Two of these hang under the deck of a hip block and carry one leg of a giant moving figure. Datum is the hip's pitch axis; distances run back and up.

- **Deck:** underside 480 mm up, its rear edge 780 mm back.
- **Hip pin:** 140 mm, on the axis, borne in bosses welded to the web's outside. It only passes through the web.
- **Cylinder pin:** 120 mm, 509 mm back and 318 mm down, with a keeper on four M12 on a 160 mm circle.
- **Thigh:** its front plate's top edge lies 270 mm in front and 380 mm up. It swings 95° forward and 25° back, passing across the web's plane.

With the leg level, each web carries 24 kN of weight acting 3.4 m in front of the axis. A cylinder pushes with up to 300 kN. Outdoors; four a year.

The web has to join three places, hip pin, cylinder pin and deck, and still let the thigh swing through. At 95° the thigh's top edge arrives 402 mm back and 236 mm up, between the hip and the deck. So the web goes round behind it. A hollow of 80 mm radius, centred 430 mm back and 240 mm up, takes it in. The edge runs on a radius of 466 mm. It has least air under the deck, 14 mm, about 35° into the swing. It comes nearest to the web at about 65°: the slope above the hollow lies 500 mm from the axis, which leaves 33 mm.

That makes the part behind the hollow the weakest, 330 mm deep. The leg's weight bends it with 24 kN × (3.4 + 0.675) m = 98 kN m. With 60 mm of S355 that would be 90 MPa in a straight beam. Round so tight a hollow the stress crowds to the inner edge: as a curved beam, from 80 to 410 mm radius, it reaches about 175 MPa there, against a yield of 335 MPa at this thickness. At the cylinder pin, 300 kN on 120 × 60 mm bears with 42 MPa.

Plate this thick is flame-cut. The 120 mm seat is bored after welding, in line with its twin. The hip hole is 150 mm, clear of the pin.

The model, in FreeCAD:

```python
"""Hip web."""

import math
import FreeCAD as App
import Part
from FreeCAD import Vector

KEEPERS = {140: (90, 4, 12), 120: (80, 4, 12), 100: (70, 4, 12),
           70: (50, 4, 8), 50: (38, 4, 8)}  # by pin: the keeper plate's screws (bolt circle radius, count, diameter)
HIP_RAM_PIN = 120
HIP_DECK = (480, 530)
HIP_DECK_Y = (-300, 780)
HIP_CHEEK_T = 60
HIP_CRANK_R, HIP_CRANK_ANGLE = 600, 58
HIP_CRANK = (HIP_CRANK_R * math.sin(math.radians(HIP_CRANK_ANGLE)), -HIP_CRANK_R * math.cos(math.radians(HIP_CRANK_ANGLE)))
HIP_WAY = 150


def outline(*nodes):
    """A face through corners (x, z) and, anticlockwise, round circles (x, z, r); a negative r is a hollow."""
    nodes = [(*n, 0)[:3] for n in nodes]
    heads = [math.atan2(b[1] - a[1], b[0] - a[0]) - math.asin((b[2] - a[2]) / math.dist(a[:2], b[:2])) for a, b in zip(nodes, nodes[1:] + nodes[:1])]

    def on(n, head):
        return Vector(n[0] + n[2] * math.sin(head), 0, n[1] - n[2] * math.cos(head))

    edges = []
    for k, node in enumerate(nodes):
        if node[2]:
            way = math.copysign(1, node[2])
            sweep = way * (way * (heads[k] - heads[k - 1]) % math.tau)
            edges.append(Part.Arc(on(node, heads[k - 1]), on(node, heads[k - 1] + sweep / 2), on(node, heads[k])).toShape())
        edges.append(Part.makeLine(on(node, heads[k]), on(nodes[(k + 1) % len(nodes)], heads[k])))
    return Part.Face(Part.Wire(edges))


def plate(face, t):
    return face.translated(Vector(0, -t / 2, 0)).extrude(Vector(0, t, 0))


def drill(d, spots):
    """Cylinders along y, right through the web."""
    return [Part.makeCylinder(d / 2, HIP_CHEEK_T + 2, Vector(x, -HIP_CHEEK_T / 2 - 1, z), Vector(0, 1, 0)) for x, z in spots]


def ring(r, count, centre=(0, 0)):
    return [(centre[0] + r * math.cos(a), centre[1] + r * math.sin(a)) for a in (math.tau * (k + 0.5) / count for k in range(count))]


def pin_seat(d, centre=(0, 0)):
    """H7 bore for a pin, and tapped holes for its keeper plate."""
    r, count, m = KEEPERS[d]
    return drill(d, [centre]) + drill(m, ring(r, count, centre))


top, back = HIP_DECK[0], HIP_DECK_Y[1]
# the throat clears the thigh's front plate in the kneel
part = plate(outline((0, 0, 170), (*HIP_CRANK, 130), (back + 60, 80), (back + 60, top - 150), (back, top), (210, top), (210, top - 25), (430, 240, -80)), HIP_CHEEK_T)
part = part.cut(drill(HIP_WAY, [(0, 0)]) + pin_seat(HIP_RAM_PIN, HIP_CRANK))

result = part
Part.show(result)
```
